Housing of a vertical axis, 300 a year. Points are (u up from mid-length, v left); w runs forward from a face 0.5 mm ahead of the rail's underside.

- Carriage, behind at w -6: M5 threads (-63, ±31), (29, ±31); 4 mm dowels (-63, 0), (29, 0).
- Rail: 15 wide, 230 long, centre (14, 15), M4 every 60.
- NEMA 23 motor, behind: (104, -16).
- Tensioner: M4 (-133.5, -21.5), (-133.5, -10.5).
- Sensor: M3 (64.5, -36.5), (64.5, -29.5); 7 mm lead hole (72.5, -33).
- Solenoid, behind: M3 (109, 19), (77, 35).
- Motor cover posts, behind: M4 (55, ±38), (112, 43).
- Regulator, left face v 49: M4 at u 113, 123, w 18.
- End caps at u ±144: M3 at v ±44.5, w 18 and v ±27, w -3.

The slider fills v ±45 from w 23.5 forward, and its feet v ±51 from w 35 forward. A crash puts 0.7 kN on the lower cap.

A channel of constant section suits all of this: a 6 mm floor for the drive and two 3 mm walls beside the slider. Milled from a 98 x 40 mm block it would lose about three quarters of the metal, so I extrude it in 6063-T6 and saw it to 288 mm.

The walls stand 92 mm apart inside, 1 mm clear of the slider on each side, and end at w 34, 1 mm behind its feet. A boss runs along each wall, centred on w 18. It gives the cap screws and the regulator their thread, and ends at w 22.5, just under the slider.

The rail lies in a seat milled 0.5 mm deep, and the motor's pilot in a bored hole. Both are cut in one set-up, so belt and rail run parallel. The carriage screws are countersunk to lie below the moving parts. One dowel enters a round hole and the other a slot. Even if one of the four lower cap screws took the whole 0.7 kN it would hold, as an M3 screw of class A2-70 yields near 2.2 kN.

CAD program (CadQuery, mm):

```python
"""Z housing. The solid lies on its back: its x, y and z are the brief's u, v and w."""

import math
import cadquery as cq

BOTH = (-1, 1)
PITCH = {3: 0.5}
TAP_DRILL = {3: 2.5}
CLEARANCE = {5: 5.5}
DOWEL_SLIP = 4.02
DOWEL_FLOAT = 1
LEAD_IN = 0.4
BEAM_Z = 435
FLOOR, CASE_W, CASE_H, CASE_WALL = 6, 98, 34, 3
BOSS = 9
BOSS_V = 44.5
BOSS_W = 18
RAIL_W = 15
RAIL_PITCH = 60
RAIL_END = 25
SEAT = 0.5
BLOCK_L = 57
WING_V = 41
FOOT_W = 10
FOOT_V = WING_V + FOOT_W / 2
MOTOR_SCREW = 47.14 / 2
MOTOR_PILOT = 38.1
MOTOR_SEAT = MOTOR_PILOT + 0.1
IDLER_REACH = 38
TENSIONER_SCREW = (-27.5, 5.5)
SENSOR_V = -17
SENSOR_SCREW = (8, 3.5)
SENSOR_PLUG = 16
Z_MID = 452
Z_L = 288
Z_CAP_SCREW = 27
Z_BOLT = 31
HOOD_SPACERS = [(55, -38), (55, 38), (112, 43)]
SOLENOID_AT = (93, 27)
SOLENOID_SCREW = (16, 8)
BRACKET_SCREW_Z = (-12, -22)
HEAD_REGULATOR_Z = 587

# The Z axis: its rail, blocks, slide travel, belt and motor
RAIL_V, BLOCK_U = 15, 30
SLIDE_MID, TRAVEL = 14, 110
BELT_V, MOTOR_U = -16, 104
ANCHOR = -Z_L / 2
FLAG = -12.5


def four(dx, dy, centre=(0, 0)):
    return [(centre[0] + i * dx, centre[1] + j * dy) for i in BOTH for j in BOTH]


def symmetric(half):
    return half + [(-x, y) for x, y in half[::-1]]


def rail_holes():
    count = math.ceil((TRAVEL + 2 * BLOCK_U + BLOCK_L) / RAIL_PITCH)
    length = RAIL_PITCH * (count - 1) + 2 * RAIL_END
    return [(SLIDE_MID - length / 2 + RAIL_END + k * RAIL_PITCH, RAIL_V) for k in range(count)]


def tensioner_holes():
    return [(ANCHOR + IDLER_REACH + TENSIONER_SCREW[0], BELT_V + s * TENSIONER_SCREW[1]) for s in BOTH]


def sensor_point(u, v):
    """The sensor's fork stands where the flag's middle is at the home buffer."""
    return (SLIDE_MID + FLAG + TRAVEL / 2 + u, BELT_V + SENSOR_V + v)


def sensor_holes():
    return [sensor_point(SENSOR_SCREW[0], s * SENSOR_SCREW[1]) for s in BOTH]


def solenoid_holes():
    return [(SOLENOID_AT[0] + s * SOLENOID_SCREW[0], SOLENOID_AT[1] - s * SOLENOID_SCREW[1]) for s in BOTH]


# The floor and its two walls, each with its boss
half, inner, tip = CASE_W / 2, CASE_W / 2 - CASE_WALL, CASE_W / 2 - BOSS
section = symmetric([
    (half, -FLOOR),
    (half, CASE_H),
    (inner, CASE_H),
    (inner, BOSS_W + BOSS / 2),
    (tip, BOSS_W + BOSS / 2),
    (tip, BOSS_W - BOSS / 2),
    (inner, BOSS_W - BOSS / 2),
    (inner, 0),
])
housing = cq.Workplane("YZ").polyline(section).close().extrude(Z_L / 2, both=True)
housing = (
    housing.edges("|X")
    .filter(lambda e: abs(e.Center().y) > tip + 1 and e.Center().z < CASE_H - 1)
    .fillet(0.5)
)
housing = housing.edges("|X").filter(lambda e: abs(e.Center().y) < tip + 1).fillet(1)
housing = housing.edges("|X and >Z").edges("<Y or >Y").fillet(2.5)

# Motor seat, dowel hole and dowel slot, with their lead-ins underneath.
# The slot takes up the dowels' pitch error along x.
bolt_mid = BEAM_Z - Z_MID
housing = (
    housing.copyWorkplane(cq.Workplane("XY"))
    .pushPoints([(MOTOR_U, BELT_V)]).hole(MOTOR_SEAT)
    .pushPoints([(bolt_mid - FOOT_V, 0)]).hole(DOWEL_SLIP)
    .pushPoints([(bolt_mid + FOOT_V, 0)])
    .slot2D(DOWEL_FLOAT + DOWEL_SLIP, DOWEL_SLIP)
    .cutBlind(-FLOOR)
)
housing = (
    housing.faces("<Z")
    .edges(cq.selectors.BoxSelector((1 - Z_L / 2, 1 - half, -FLOOR - 1), (Z_L / 2 - 1, half - 1, -FLOOR + 1)))
    .chamfer(LEAD_IN)
)

# What else the floor has: rail seat, tapped holes, the sensor's lead hole and the countersunk bolts
housing = (
    housing.copyWorkplane(cq.Workplane("XY"))
    .pushPoints([(0, RAIL_V)]).rect(Z_L, RAIL_W + 0.1).cutBlind(-SEAT)
    .pushPoints(rail_holes()).hole(4)
    .pushPoints(four(MOTOR_SCREW, MOTOR_SCREW, (MOTOR_U, BELT_V)) + tensioner_holes()).hole(4)
    .pushPoints(sensor_holes()).hole(3)
    .pushPoints([sensor_point(SENSOR_PLUG, 0)]).hole(7)
    # For an ISO 10642 head
    .pushPoints(four(FOOT_V, Z_BOLT, (bolt_mid, 0))).cskHole(CLEARANCE[5], 2 * 1.12 * 5, 90)
    .pushPoints(solenoid_holes()).hole(3)
    .pushPoints(HOOD_SPACERS).hole(4)
)

# Regulator bracket screws, through the boss
housing = (
    housing.copyWorkplane(cq.Workplane("ZX", origin=(0, half, 0)))
    .pushPoints([(BOSS_W, HEAD_REGULATOR_Z + z - Z_MID) for z in BRACKET_SCREW_Z])
    .hole(4, BOSS)
)

# Blind threads for the end caps
z_cap_holes = [(s * v, w) for s in BOTH for v, w in ((BOSS_V, BOSS_W), (Z_CAP_SCREW, -FLOOR / 2))]
for end in BOTH:
    housing = (
        housing.copyWorkplane(cq.Workplane("YZ", origin=(end * Z_L / 2, 0, 0)))
        .pushPoints(z_cap_holes).circle(3 / 2).cutBlind(-end * 10)
        .pushPoints(z_cap_holes).circle(TAP_DRILL[3] / 2).cutBlind(-end * (10 + 3 * PITCH[3]))
    )

result = housing
```
